A finger lever on a toy excavator pulls a cord that tips the bucket. It swings 70° in a vertical plane. Positions are from its pivot, x rearward and y up, with the lever right back.

- Pivot: a plastic sleeve of 5.1 mm diameter.
- Cord: 0.6 mm nylon, tied to the lever. It leaves toward x = -71, y = 62 and must be drawn about 19 mm in the 70°, against up to 2 N.
- Finger pad: a separate plate with a tab 12 x 2.5 mm, centred at x = -7.5, y = 31.5 and lying at 140° to the x axis.
- Bonnet below: underside at y = -22.25. A window 3.5 mm wide runs from x = -21.7 to 21.7, and its ends are to stop the lever both ways.
- A wall ahead has its rear face at x = -25 and its top at y = -8.
- There must be a handle to grip as well.
- 20,000 a year; no tools or glue.

The cord's travel fixes the crank. An eye at (-17, 2.5) lies 17.2 mm from the pivot and draws the cord 19 mm in 70°. A second eye beside it lets the cord be drawn taut and tied. Two newtons suit 2.5 mm card, and a steel-rule die cuts the whole outline with its holes.

For the stops, a 10 mm wide tail reaches 34 mm from the pivot, down through the bonnet's window. At 35° either side of vertical, its flanks meet the window's ends, so the lever needs no other stop.

The pad's slot sits in a horn 16 mm wide. At 32 mm from the pivot, a finger needs about 1 N there. The handle is 11 mm wide and ends 56.5 mm out.

The crank's corners are rounded by 5 mm and pass the wall ahead with nearly 2 mm to spare. The pivot hole is 5.4 mm, for free turning.

The model, in build123d:

```python
"""Bucket lever."""

from math import cos, radians, sin
from build123d import *

def turned(point, angle, origin=(0, 0)):
    """A point turned about zero, then moved to origin."""
    c, s = cos(radians(angle)), sin(radians(angle))
    return origin[0] + point[0] * c - point[1] * s, origin[1] + point[0] * s + point[1] * c


def at(seat, along, beside=0):
    """The point so far along a seat and so far to its left."""
    return turned((along, beside), seat[2], seat[:2])


T = 2.5  # printed paperboard
GRIP = 0.1  # a slot is so much smaller than its tab
PIVOT_HOLE = 5.4
LEVER_SWING = 70
LEVER_HANDLE, LEVER_HORN = (55, 39, 11), (126, 27, 16)  # from where they fork: angle, length to the end's centre, width
LEVER_FORK, LEVER_HUB_D = 12, 20
LEVER_CRANK, LEVER_EYES = [(-23, 10, 5), (-23, -4, 5)], [(-17, 2.5), (-10, 5.5)]  # the cord is drawn taut through both eyes and tied
LEVER_BAR = (-7.5, 31.5, 140)
LEVER_BAR_TABS = [(0, 12)]
LEVER_NECK, LEVER_CROTCH = 25, (7, 23.5, 3)  # the handle widens below its neck
LEVER_TAIL, LEVER_TAIL_WIDTH = 34, 10  # it swings between the ends of a window in the bonnet
EYE_D = 3.5


def rounded(corners):
    """The face inside the corners."""
    with BuildSketch() as face:
        Polygon(*[c[:2] for c in corners], align=None)
        for x, y, *radius in corners:
            if radius:
                fillet(face.vertices().sort_by_distance((x, y, 0))[0], radius[0])
    return face.sketch


def on(seat, along=0):
    return Pos(*at(seat, along)) * Rot(0, 0, seat[2])


def slots(seat, places, width=T):
    """Slots along a seat, for tabs to be pressed into."""
    for along, length in places:
        with Locations(on(seat, along)):
            Rectangle(length - GRIP, width - GRIP, mode=Mode.SUBTRACT)


def holes(diameter, *places):
    with Locations(*places):
        Circle(diameter / 2, mode=Mode.SUBTRACT)


(lean, _, grip), (horn, reach, broad) = LEVER_HANDLE, LEVER_HORN
fork = turned((LEVER_FORK, 0), lean)
half = LEVER_TAIL_WIDTH / 2
tail = [(*turned((along, beside), -90 - LEVER_SWING / 2), radius) for along, beside, radius in
        ((LEVER_HUB_D * 3 / 4, -half, 3), (LEVER_TAIL, -half, 1), (LEVER_TAIL, half, 1), (LEVER_HUB_D / 2, half, 3))]
neck = [turned(corner, lean, fork) for corner in ((-LEVER_FORK, -LEVER_HUB_D * 2 / 3), (LEVER_NECK, -grip / 2), (LEVER_NECK, grip / 2))]
flanks = [turned(corner, horn, fork) for corner in ((reach, -broad / 2), (reach, broad / 2), (broad, broad / 2))]
with BuildPart() as lever:
    with BuildSketch():
        add(rounded([*LEVER_CRANK, *tail, (*neck[0], 5), *neck[1:], LEVER_CROTCH, *flanks]))
        for angle, length, width in (LEVER_HANDLE, LEVER_HORN):
            with Locations(turned((length / 2, 0), angle, fork)):
                SlotCenterToCenter(length, width, rotation=angle)
        slots(LEVER_BAR, LEVER_BAR_TABS)
        holes(PIVOT_HOLE, (0, 0))
        holes(EYE_D, *LEVER_EYES)
    extrude(amount=T / 2, both=True)

result = lever.part
```
